A thin plastic hood covers a machine deck. Screws hold it at the back and left, but its front right corner hangs free and rattles. Design a support for that corner. Section datum: the deck's top right edge; x outward, z up.

- Hood: ABS, 3 mm thick, lower rim at z = 10. Its inner face is at x = 5.0 at z = 11 and leans inward to x = 3.7 at z = 60.
- A 2 mm steel skirt lies against the deck's edge, from x = 0 to 2, and rises to z = 9.
- The support is fixed to the hood, comes off with it, and only rests on the deck. No screw may show outside.
- Someone leans on the corner: 200 N downward.
- 120 a year.

With no screw allowed to show, the support is glued to the hood's inside. It is ABS like the hood, so one solvent or ABS adhesive bonds both and they expand alike.

The whole shape lies in one section, so it is routed from 12 mm plate and needs no mould. A 4 mm cutter reaches its one inner corner. A laser would melt and char ABS this thick, and the fumes are poisonous: they contain hydrogen cyanide. The sole is 16 mm wide and ends 2 mm inside the deck's edge, clear of the skirt. At z = 11, 2 mm above the skirt, the foot steps outward to the hood's wall. From there to z = 60 its edge follows the wall's lean, so the glue line stays even.

That edge gives 49 x 12 = 590 mm² of glue. Under 200 N it carries 0.34 MPa in shear, and the sole, 12 mm wide between its rounded corners, presses on the deck with 1.4 MPa. The sole's middle stands 14.3 mm inside the glue line, so the load also tips the foot: 200 x 14.3 = 2900 N mm, over a section modulus of 12 x 49² / 6 = 4800 mm³, pulls at the glue's lower end with 0.6 MPa. A sound ABS joint bears several times that. The free corners are rounded by 2 mm.

CAD program (OpenSCAD, mm):

```openscad
/*
Hood foot. Stands the hood's free corner on the deck.

x is the machine's: the deck's edge, x = 0 in the brief, lies at x = 480 here. z = 0 is the deck's top, as in the brief.
*/

$fn = 96;

CARRIAGE_X = [70, 480];
HOOD_X = [131, 488];
HOOD_Z = [10, 358];
HOOD_WALL = 3;
HOOD_DRAFT = 1.5;
HOOD_FOOT_T = 12;
HOOD_FOOT_H = 60;

function xy(p) = [p[0], p[1]];
function unit(v) = v / norm(v);

// The arc of radius r that rounds corner p between its neighbours a and b.
function arc(a, p, b, r) =
    let (
        u = unit(a - p),
        v = unit(b - p),
        half = acos(u * v) / 2,
        centre = p + unit(u + v) * r / sin(half),
        from = p + u * r / tan(half) - centre,
        start = atan2(from[1], from[0]),
        sweep = -sign(cross(u, v)) * (180 - 2 * half),
        steps = ceil($fn * abs(sweep) / 360)
    )
    [for (i = [0 : steps])
        let (t = start + sweep * i / steps)
        centre + r * [cos(t), sin(t)]];

// A polygon; a third number rounds that corner.
module outline(points) {
    n = len(points);
    polygon([
        for (i = [0 : n - 1])
            let (p = points[i])
            each len(p) > 2
                ? arc(xy(points[(i + n - 1) % n]), xy(p), xy(points[(i + 1) % n]), p[2])
                : [p]
    ]);
}

edge = CARRIAGE_X[1] - 2;
low = HOOD_Z[0] + 1;
wall = [for (z = [low, HOOD_FOOT_H])
    [HOOD_X[1] - HOOD_WALL - (z - HOOD_Z[0]) * tan(HOOD_DRAFT), z]];

module foot() {
    translate([0, HOOD_FOOT_T, 0])
        rotate([90, 0, 0])
            linear_extrude(height = HOOD_FOOT_T)
                outline([
                    [edge - 16, 0, 2],
                    [edge, 0, 2],
                    [edge, low, 2],
                    each wall,
                    [edge - 8, HOOD_FOOT_H, 2]
                ]);
}

foot();
```
